Design the front cover of a four-pole, 1,000 V DC breaker that quenches arcs inside and is switched by hand. Datum: middle of the breaker's back, y up, z forward. The base, 140 × 165 mm, ends at z = 62 and has screw pilots at x = ±66.5, y = ±54 and x = 0, y = ±61.5. Poles lie at x = ±17.5 and ±52.5, in chambers 30 mm wide with 22 mm openings at both ends. Arc gas must leave at the top. M8 terminal screws with 13 mm heads stand at y = ±70.5. The M4 screws that fix the breaker, with 8 mm heads, stand at x = ±35, y = ±61.5, and go in from the front once the cover is on. So do the barriers between the terminals, on beads of up to 5.5 mm at x = 0 and ±35, y = −79, and at x = 0, y = 79. From below, a key must reach a setting screw in each pole at z = 45. A 10 mm crossbar lies in open slots at x = 0 and ±35, y = −10, z = 23. The handle, 14 mm wide, swings 19.5° at x = −17.5 about y = −4.5, z = 32; its grip, 10 mm thick, goes from 5° below straight forward to 14.5° above. Its skirt is 28.6 mm wide, with a radius of 57.3 mm, and reaches 30° to each side of the grip. A 5.5 mm square trip button sits at x = −41, y = −36. Arc chutes reach z = 87. Yearly quantity: 2,000.

Hot gas strikes the inside of this cover, so it is pressed in BMC, which doesn't melt, in a mould that parts on the joint. Its roof over the chambers lies at z = 87.5, half a millimetre above the chutes, and so keeps them down.

Tongues reach into the base. Three of them hold the crossbar in its open slots with about 0.1 mm to spare. Others close the chambers' ends down to z = 25: the lower ones have a slot for the setting key, and the upper ones are split in three, with gaps of 3 to 4 mm that let the gas out.

The handle's window is 15 × 35 mm. Behind it a recess clears the skirt's crown by 0.5 mm, and the skirt covers the window at both ends of the swing, so no finger reaches the mechanism. A boss down to z = 76 guides the trip button. Ports of 17 mm admit the terminal screws, and six screws hold the cover.

CAD program (CadQuery, mm):

```python
"""Breaker cover. Its tongues hold the crossbar down and shut each pole's ends; the upper ones have the arc's vents, the lower ones a slot for the setting screw's key."""

import cadquery as cq

DRAFT = 0.5
PLAY = 0.25
BREAKER_W = 140
BREAKER_H = 165
BREAKER_D = 86
POLE_PITCH = 35
POLES = [(k - 1.5) * POLE_PITCH for k in range(4)]
PAD_Y = 70.5
PAD_LEVEL = 24
PORT_D = 17
PORT_CAP_T = 3
WELL = (9.5, 18)
WELL_Y = 65.5
BREAKER_JOINT = 62
COVER_SEAT = 66
CORNER_SCREW, SHROUD_KEY, SHROUD_KEY_AT = (66.5, 54), 3, (66.5, 78.5)
CASE_SCREWS = [(sx * CORNER_SCREW[0], sy * (CORNER_SCREW[1] if sx else WELL_Y - 4)) for sx in (-1, 0, 1) for sy in (-1, 1)]
FASCIA_H, FASCIA_LEVEL, BAND_H, BAND_LEVEL, FASCIA_SEAM = 100, 90, 62, 92, 38
LABEL_SEAT, LABEL_SEAT_OFF = (28, 50, 0.3), 30
HANDLE_X = POLES[1]
HANDLE_PIVOT = (-4.5, 32)
HANDLE_W = 14
HANDLE_DRUM = 57.3
HANDLE_WINDOW = 35
SKIRT_W = 28.6
SKIRT_ROOM = 41
TRIP_BUTTON_AT, TRIP_BUTTON = (-41, -36), 5.5
CHAMBER = (30, 98)
CHAMBER_ROOF = 87.5
THROAT_W = 22
LINE_DROP = 56
TAPPING_HOLE = 3.2
CROSSBAR = (-10, 23)
CROSSBAR_D = 10
TRIP_BAR = (TRIP_BUTTON_AT[1], 58)
SETTING_Z = -13
KEY_WAY = 3.4
BUTTON_GUIDE = 76


def flipped(points):
    """The mirror image of a line of points."""
    return [(-x, y) for x, y in reversed(points)]


def both_sides(points):
    """A line of points on the right, carried on by its mirror image."""
    return [*points, *flipped(points)]


def grid(xs, ys):
    """Every pairing of the given x and y positions."""
    return [(x, y) for x in xs for y in ys]


def placed(tool, points):
    """Copies of a tool, moved to the (x, y) points."""
    return cq.Workplane("XY").pushPoints(points).eachpoint(lambda loc: tool.val().moved(loc))


def facing(start, end, x=0, y=0):
    """A workplane at z = start that looks towards z = end."""
    return cq.Workplane(cq.Plane(origin=(x, y, start), xDir=(1, 0, 0), normal=(0, 0, 1 if end > start else -1)))


def risen(wide, high, start, end, x=0, y=0, angle=DRAFT):
    """A rectangular prism centred on (x, y) that narrows from z = start to z = end."""
    return facing(start, end, x, y).rect(wide, high).extrude(abs(end - start), taper=angle)


def pillar(wide, long, corner, start, end):
    """A rounded prism that narrows from z = start to z = end."""
    plane = facing(start, end)
    if 2 * corner < wide:
        outline = plane.placeSketch(cq.Sketch().rect(wide, long).vertices().fillet(corner))
    elif long > wide:
        outline = plane.slot2D(long, wide, 90)
    else:
        outline = plane.circle(corner)
    return outline.extrude(abs(end - start), taper=DRAFT)


def breaker_cover_outside():
    steps = [(BREAKER_H, 0), (BREAKER_H, BREAKER_D), (FASCIA_H / 2 + 0.2, BREAKER_D), (FASCIA_H / 2, FASCIA_LEVEL), (BAND_H / 2, FASCIA_LEVEL), (BAND_H / 2 - 1.5, BAND_LEVEL)]
    profile = cq.Workplane("YZ").polyline(both_sides(steps)).close().extrude(BREAKER_W, both=True)
    cover = pillar(BREAKER_W, BREAKER_H, 2, BREAKER_JOINT, BAND_LEVEL).intersect(profile)
    cover = cover.union(risen(25, 50, BAND_LEVEL, BAND_LEVEL + 3, x=HANDLE_X, angle=30))  # collar round the handle

    # seats of the rating labels
    seat = pillar(*LABEL_SEAT[:2], 1.5, BAND_LEVEL, BAND_LEVEL - LABEL_SEAT[2])
    cover = cover.cut(placed(seat, [(HANDLE_X - LABEL_SEAT_OFF, 0), (HANDLE_X + LABEL_SEAT_OFF, 0)]))

    # seam of the fourth pole, and the crescent
    fascia = cq.Workplane("XY", origin=(0, 0, FASCIA_LEVEL - 1))
    seam = fascia.center(FASCIA_SEAM, 0).rect(1, FASCIA_H + 2).extrude(3)
    crescent = (
        cq.Workplane("XY", origin=(0, 0, FASCIA_LEVEL - 1))
        .moveTo(-63, -40)
        .threePointArc((HANDLE_X, -45), (28, -40))
        .lineTo(28, -39)
        .threePointArc((HANDLE_X, -42.5), (-63, -39))
        .close()
        .extrude(3)
    )
    cover = cover.cut(seam).cut(crescent)

    # wells of the cover's screws
    well = pillar(*WELL, WELL[0] / 2, BREAKER_D, COVER_SEAT)
    cover = cover.cut(placed(well, [(0, -WELL_Y), (0, WELL_Y)]))
    corner_well = pillar(7, 14, 3.5, BREAKER_D, COVER_SEAT).rotate((0, 0, 0), (0, 0, 1), 90)
    corner_x = CORNER_SCREW[0] + 3.5
    cover = cover.cut(placed(corner_well, grid((-corner_x, corner_x), (-CORNER_SCREW[1], CORNER_SCREW[1]))))

    # for terminal shrouds
    holes = cq.Workplane("XY", origin=(0, 0, BREAKER_D - 3)).rarray(3 * POLE_PITCH, 117, 2, 2).circle(1.5).extrude(3)
    key = pillar(SHROUD_KEY, SHROUD_KEY, 0.6, BREAKER_D, BREAKER_D - SHROUD_KEY / 2)
    return cover.cut(holes).cut(placed(key, grid((-SHROUD_KEY_AT[0], SHROUD_KEY_AT[0]), (SHROUD_KEY_AT[1],))))


joint, end = BREAKER_JOINT, CHAMBER[1] / 2
walls = (-POLE_PITCH, 0, POLE_PITCH)
cover = breaker_cover_outside()

cover = cover.cut(placed(pillar(CHAMBER[0], CHAMBER[1] - 4, 1.5, joint, CHAMBER_ROOF), grid(POLES, (0,))))
ports = grid(POLES, (-PAD_Y, PAD_Y))
cover = cover.cut(placed(pillar(PORT_D + 0.4, 0, PORT_D / 2 + 0.2, joint, BREAKER_D - PORT_CAP_T), ports))
cover = cover.cut(cq.Workplane("XY").pushPoints(ports).circle(PORT_D / 2).extrude(BREAKER_D))
cover = cover.cut(placed(pillar(16, 5, 1.5, joint, BREAKER_D - 6), grid(POLES, (-end - 7.5, end + 3))))

lower = grid(POLES, (-end - 2.25,))
cover = cover.union(placed(risen(THROAT_W - 0.6, 3.5, joint, PAD_LEVEL + 1), lower))
cover = cover.cut(placed(risen(KEY_WAY + 0.6, 6, PAD_LEVEL, TRIP_BAR[1] + SETTING_Z + KEY_WAY / 2), lower))
upper = grid([x + dx for x in POLES for dx in (-7.5, 0, 7.5)], (LINE_DROP + 0.5,))
cover = cover.union(placed(risen(4.4, 3.5, joint, PAD_LEVEL + 1), upper))

tongue = risen(POLE_PITCH - CHAMBER[0] - 0.4, CROSSBAR_D + 0.6, joint, CROSSBAR[1] + (CROSSBAR_D + PLAY) / 2)
cover = cover.union(placed(tongue, grid(walls, (CROSSBAR[0],))))

well = pillar(*WELL, WELL[0] / 2, joint, BREAKER_D)
cover = cover.cut(placed(well, grid((-POLE_PITCH, POLE_PITCH), (-WELL_Y, WELL_Y))))
# the barriers pass here
cover = cover.cut(placed(pillar(6, 13, 3, joint, BREAKER_D), grid(walls, (-BREAKER_H / 2, BREAKER_H / 2))))
cover = cover.cut(cq.Workplane("XY", origin=(0, 0, joint)).pushPoints(CASE_SCREWS).circle(TAPPING_HOLE / 2).extrude(COVER_SEAT - joint))

cover = cover.cut(risen(HANDLE_W + 1, HANDLE_WINDOW, CHAMBER_ROOF, BAND_LEVEL + 3, x=HANDLE_X))
cover = cover.cut(risen(SKIRT_W + 2 * PLAY, SKIRT_ROOM, CHAMBER_ROOF, HANDLE_PIVOT[1] + HANDLE_DRUM + 2 * PLAY, HANDLE_X, HANDLE_PIVOT[0]))
cover = cover.union(risen(TRIP_BUTTON + 5, TRIP_BUTTON + 5, CHAMBER_ROOF, BUTTON_GUIDE, *TRIP_BUTTON_AT))
cover = cover.cut(risen(TRIP_BUTTON + 2 * PLAY, TRIP_BUTTON + 2 * PLAY, BUTTON_GUIDE, FASCIA_LEVEL, *TRIP_BUTTON_AT))

result = cover
```
